Underneath a turbomolecular pump, the 43 mm bore of the lower bearing has to be closed vacuum-tight against 1 bar of outside air, and opened again for balancing and bearing changes. The base's flat underside is the datum: round the bore it has a step 49.6 mm wide and 1.9 mm deep, open toward the bore, for an O-ring of 2.5 mm cord, and four M4 threads on a 58 mm circle. The shaft and its nut turn at 33,000 rpm and reach 2 mm below the datum, and the nut's 30 mm flange ends 4 mm above it; the shelf lies 15 mm below, four feet of 20 mm stand on an 84 x 52 mm grid, and 400 pumps are built a year.

Round, and needed only 400 times a year, the cap is turned from 6061-T6 bar and drilled for four M4 screws. Turned bar avoids the pores that a casting could have in a vacuum wall.

A lip 42.9 mm across and 5 mm high centres it in the bore and forms the inner wall of the O-ring's groove; without it, the outside air could push the ring into the bore. The flat face closes on the base and squeezes the cord from 2.5 to 1.9 mm, or 24%.

The inside is hollowed to 34 mm across and 3 mm below the joint. That leaves 2 mm round the nut's flange and 1 mm under the shaft. The floor is then 3 mm thick, and air pressure bends it with only about 0.75 x 0.1 x 17² / 3² = 2.4 MPa.

At 68 mm across, the cap stays clear of the feet. Its 6 mm and the 4 mm screw heads leave 5 mm above the shelf.

CAD program (CadQuery, mm):

```python
"""Cap."""

import cadquery as cq

SLIP = 0.1
EDGE = 0.5
CLEAR = {2.5: 2.7, 3: 3.4, 4: 4.5, 5: 5.5}
CAP_D, CAP_T, CAP_LIP, CAP_BORE, CAP_SUNK, CAP_PCD, CAP_N = 68, 6, 5, 34, 3, 58, 4
SEAT_D = 43

lip = SEAT_D - SLIP
cap = (
    cq.Workplane("XY", origin=(0, 0, -CAP_T))
    .circle(CAP_D / 2)
    .extrude(CAP_T)
    .faces(">Z")
    .workplane()
    .circle(lip / 2)
    .extrude(CAP_LIP)
    .faces(">Z")
    .workplane()
    .hole(CAP_BORE, CAP_LIP + CAP_SUNK)
)
cap = cap.faces("<Z").edges().chamfer(EDGE)
cap = cap.faces(">Z").edges(cq.selectors.RadiusNthSelector(-1)).chamfer(EDGE)
cap = (
    cap.faces("<Z")
    .workplane()
    .polarArray(CAP_PCD / 2, 0, 360, CAP_N)
    .hole(CLEAR[4])
)

result = cap
```
